Design the rotating wheel of a small coolant pump. It turns at 3,450 rpm, anticlockwise seen from above, and should give 40 l/min at 6 m head. Heights are from the chamber's floor.

- Chamber: 77 mm across and 13 mm high, opening into a spiral. Floor and roof each have a 34 mm central intake, and net axial thrust should stay small.
- Shaft from above: 11.98 mm diameter, ending 8.75 mm up, with an M5 tapped hole in its end. Shims totalling 0.75 mm lie against that end; their number sets the wheel's height.
- A 3.08 mm cross pin, 16 mm long, sits in the shaft 23.5 mm up and stays there when the wheel comes off. It transmits up to 1.3 N m.
- A fixed screen starts 25 mm up, with a 23 mm hole round the shaft.
- The liquid is water-based coolant with grit. The pump may run dry. 3,000 are needed a year.

Two equal intakes suggest a wheel with vanes on both sides of a central web, so that the pressures largely cancel. At 75 mm diameter the tip runs at 13.5 m/s, and u²/2g gives 9.4 m at shut-off, enough above 6 m to leave room for losses.

The web is 2 mm thick. Six backward-curved vanes, 2.5 mm thick and 5.1 mm high, stand on each face and leave 0.4 mm to floor and roof. Investment casting in stainless steel 316 forms these thin vanes in one piece and resists the coolant. Bore, slot and vane edges are then machined.

The hub is 20 mm across, which passes the screen's hole with 1.5 mm to spare. Its 12 mm bore is blind: the 2.5 mm floor is drawn against the shims by a screw through a 5.5 mm hole. A slot 3.2 mm wide and 6 mm deep, open at the top, slides up over the cross pin and leaves height for a change of shims.

The part in build123d (millimetres):

```python
"""Impeller. z = 0 is the web's underside, 5.5 mm above the chamber's floor.

COVER_T, CHAMBER_Z and WEB_Z are heights above the underside of the chamber's 5 mm floor plate.
"""

import math
from build123d import *

COVER_T = 5
CHAMBER_Z = 18
IMPELLER_D, IMPELLER_BORE, IMPELLER_HUB, HUB_L, HUB_FLOOR, HUB_HOLE, WEB_T, VANE_GAP = 75, 12, 20, 21, 2.5, 5.5, 2, 0.4
VANES, VANE_T, VANE_LINE = 6, 2.5, [(15, 0), (27, -38), (40, -62)]
WEB_Z = (COVER_T + CHAMBER_Z - WEB_T) / 2
VANE_H = WEB_Z - COVER_T - VANE_GAP
DRIVE_SLOT = (3.2, 6)
UP = (Align.CENTER, Align.CENTER, Align.MIN)


def polar(radius, angle):
    return radius * math.cos(math.radians(angle)), radius * math.sin(math.radians(angle))


def turned(*corners):
    """A solid of revolution about z from corners (radius, z) or (radius, z, fillet)."""
    with BuildPart() as part:
        with BuildSketch(Plane.XZ) as section:
            Polygon(*[corner[:2] for corner in corners], align=None)
            for r, z, *radius in corners:
                if radius:
                    fillet(section.vertices().sort_by_distance((r, z, 0))[0], radius[0])
        revolve(axis=Axis.Z)
    return part.part


def stepped(*steps, z=0, bore=0):
    """Cylinders (diameter, length), one on the other from z upward."""
    corners = [(bore / 2, z)]
    for d, length in steps:
        corners += [(d / 2, z), (d / 2, z + length)]
        z += length
    return turned(*corners, (bore / 2, z))


def impeller_casting(stock=0):
    """Web, hub and backward-curved vanes; it turns anticlockwise seen from above"""
    with BuildPart() as part:
        with BuildSketch(mode=Mode.PRIVATE) as vane:
            with BuildLine(mode=Mode.PRIVATE) as line:
                ThreePointArc(*[polar(*point) for point in VANE_LINE])
            SlotArc(line.edge(), VANE_T)
        with BuildSketch(Plane.XY.offset(WEB_T / 2)):
            with PolarLocations(0, VANES):
                add(vane.sketch)
            Circle(IMPELLER_D / 2 + stock, mode=Mode.INTERSECT)
        extrude(amount=WEB_T / 2 + VANE_H + stock, both=True)
        Cylinder(IMPELLER_D / 2 + stock, WEB_T, align=UP)
        add(stepped((IMPELLER_HUB, HUB_L + 2 * stock), z=-stock))
        fillet([e for e in part.edges().filter_by(GeomType.CIRCLE) if e.is_closed and abs(e.center().Z - WEB_T) < 0.01], 2)
    return part.part


with BuildPart() as part:
    add(impeller_casting())
    with Locations((0, 0, HUB_L)):
        CounterBoreHole(HUB_HOLE / 2, IMPELLER_BORE / 2, HUB_L - HUB_FLOOR)
    with Locations((0, 0, HUB_L - DRIVE_SLOT[1])):
        Box(DRIVE_SLOT[0], 2 * IMPELLER_HUB, DRIVE_SLOT[1], align=UP, mode=Mode.SUBTRACT)

result = part.part
```
